We need the front end wall of the box that holds a patrol robot's electronics, 200 a year. Measure from the top of the box and the wall's inner face, on the centre line. The 3 mm steel side plates stand 280 mm apart inside and fold outward at the top, level with the wall, round an outer radius of 6 mm, each with a slot 3.3 × 20.3 mm centred 135 mm down and 1.5 mm outside the inner face. The 2 mm floor ends at the inner face, its top 162 mm down. A removable cover lies on a 20 mm wide gasket that starts 138 mm inward, with M5 screws 148 mm inward and 52 mm either side of centre. A beam 36 mm wide lies across the top, centred 22 mm inward, and brings down up to 310 N, shared with the side plates. Rain and road spray must stay out.

The wall has to close the end, carry the gasket and support the beam. One S235 sheet of 3 mm with a single bend does all three, and welds directly to its steel neighbours.

The top flange runs 158 mm inward, so its edge lines up with the gasket's inner edge and the strip's whole 20 mm width is backed. Where the gasket runs on to a side plate, that plate's bend leaves a groove 6 mm wide at the top. The weld must fill it and be ground flush, or water gets in under the gasket. Two 6.4 mm holes in the flange take pressed-in M5 nuts. Their thread is no longer than one tapped in the 3 mm sheet, but it is hardened, and outlasts soft S235 under a cover that is opened in service. The beam lies on the same flange close to the bend, where the upright stands almost under it.

The upright is 280 mm wide and ends 170 mm down, 6 mm below the floor's underside, which leaves a corner for a continuous weld. A 20 mm tab on each side enters the side plate's slot and ends flush outside. The tabs set the wall's height and its place along the box before welding, but not its squareness: 0.3 mm of play on a 20 mm tab lets it tilt by 0.9°, which is 2.4 mm at the flange's edge. So the flange is first clamped level with the side plates' tops. The weld closes the slots.

The model, in CadQuery:

```python
"""Front wall."""

import cadquery as cq

SIDES = (-1, 1)
CLINCH = {4: (5.4, 7.9, 2), 5: (6.4, 8.7, 2), 6: (8.75, 11.05, 4)}  # self-clinching nuts: hole, body, height
FRAME_T, FRAME_X, FRAME_Y, FRAME_TOP = 3, 394, 140, 340
SIDE_Y = FRAME_Y + FRAME_T
SILL_Z = 170
END_FLANGE_X = 236
TENON_L = 20
WALL_TENON_Z = 205
COVER_X = 256
GASKET_W = 20
END_COVER_SCREWS = [(COVER_X - GASKET_W / 2, sy * 52) for sy in SIDES]


def end_wall():
    """The wall with its flange, tabs and nut holes; its origin is level with the top, over the inner face, and x points out of the box."""
    sheet = (
        cq.Workplane("XZ")
        .moveTo(END_FLANGE_X - FRAME_X, -FRAME_T)
        .lineTo(-FRAME_T, -FRAME_T)
        .tangentArcPoint((FRAME_T, -FRAME_T))
        .lineTo(0, SILL_Z - FRAME_TOP)
        .lineTo(FRAME_T, SILL_Z - FRAME_TOP)
        .lineTo(FRAME_T, -2 * FRAME_T)
        .tangentArcPoint((-2 * FRAME_T, 2 * FRAME_T))
        .lineTo(END_FLANGE_X - FRAME_X, 0)
        .close()
        .extrude(FRAME_Y, both=True)
    )
    tabs = cq.Workplane("XY", origin=(FRAME_T / 2, 0, WALL_TENON_Z - FRAME_TOP)).box(FRAME_T, 2 * SIDE_Y, TENON_L)
    holes = (
        cq.Workplane("XY")
        .pushPoints([(x - FRAME_X, y) for x, y in END_COVER_SCREWS])
        .circle(CLINCH[5][0] / 2)
        .extrude(-2 * FRAME_T)
    )
    return sheet.union(tabs).cut(holes)


result = end_wall()
```
